Two of these in each bag sealer, 100,000 a year, bring 17 A pulses from the wiring below a casting to the heating ribbon above it. Measured down from the upper insulator's seat for the post, the post passes 4.9 mm of insulators and wall with a 5.2 mm bore, then a 1 mm washer, a 2.5 mm nut, a 0.8 mm ring lug for M5 and a second 2.5 mm nut. On top it must clamp a flat eyelet or leaf, 0.4 to 0.5 mm thick with a hole just over 3 mm, that can be changed from above. At one of the two places this seat is the floor of a hexagonal pocket, 8.2 mm across flats and 1.3 mm deep.

Current and threads both suit brass, and 100,000 a year suits cold heading. The blank gets a hexagon head, 8 mm across flats, and a rolled M5 thread, then nickel plating to keep the contact faces clean.

The head is 1.5 mm high, so it stands 0.2 mm out of the pocket and the leaf is clamped on metal. The stack below adds up to 11.7 mm. A 13 mm shank leaves 1.3 mm past the last nut, including a 0.5 mm chamfer to start it.

An M3 hole, tapped 5.5 mm deep from the top, takes the ribbon's screw, so a burnt ribbon is changed without touching the nuts. The hole thins the shank to about 5.6 mm² at the root of the M5 thread. At 17 A that is 3 A/mm², which is easy for short pulses.

The model, in FreeCAD:

```python
"""Terminal post."""

import math

import FreeCAD as App
import Part
from FreeCAD import Vector

PITCH = {3: 0.5, 4: 0.7, 5: 0.8}  # ISO coarse threads
POST_FLATS = 8
POST_HEAD = 1.5
POST_D, POST_L, POST_TAP, POST_TIP = 5, 13, 5.5, 0.5


def tap_drill(d, depth):
    """The drill for a thread so deep: its diameter, and the depth of its point."""
    return d - PITCH[d], depth + 2 * PITCH[d] + 0.3 * (d - PITCH[d])


def tapped(mouth, d, depth):
    """A tapped hole along -z of its mouth."""
    core, point = tap_drill(d, depth)
    down = Vector(0, 0, -1)
    straight = point - 0.3 * core
    thread = Part.makeCylinder(d / 2, depth, mouth, down)
    drill = Part.makeCylinder(core / 2, straight, mouth, down)
    tip = Part.makeCone(core / 2, 0, 0.3 * core, mouth + down * straight, down)
    return thread.multiFuse([drill, tip])


post = Part.makeCylinder(POST_D / 2, POST_L, Vector(0, 0, -POST_L))
post = post.makeChamfer(POST_TIP, [e for e in post.Edges if e.BoundBox.ZMax < -POST_L + 0.01])

radius = POST_FLATS / math.cos(math.pi / 6) / 2
corners = [
    Vector(radius * math.cos(i * math.pi / 3), radius * math.sin(i * math.pi / 3), 0)
    for i in range(6)
]
head = Part.Face(Part.makePolygon(corners + corners[:1])).extrude(Vector(0, 0, POST_HEAD))

terminal = head.fuse(post).cut(tapped(Vector(0, 0, POST_HEAD), 3, POST_TAP)).removeSplitter()

result = terminal
Part.show(result)
```
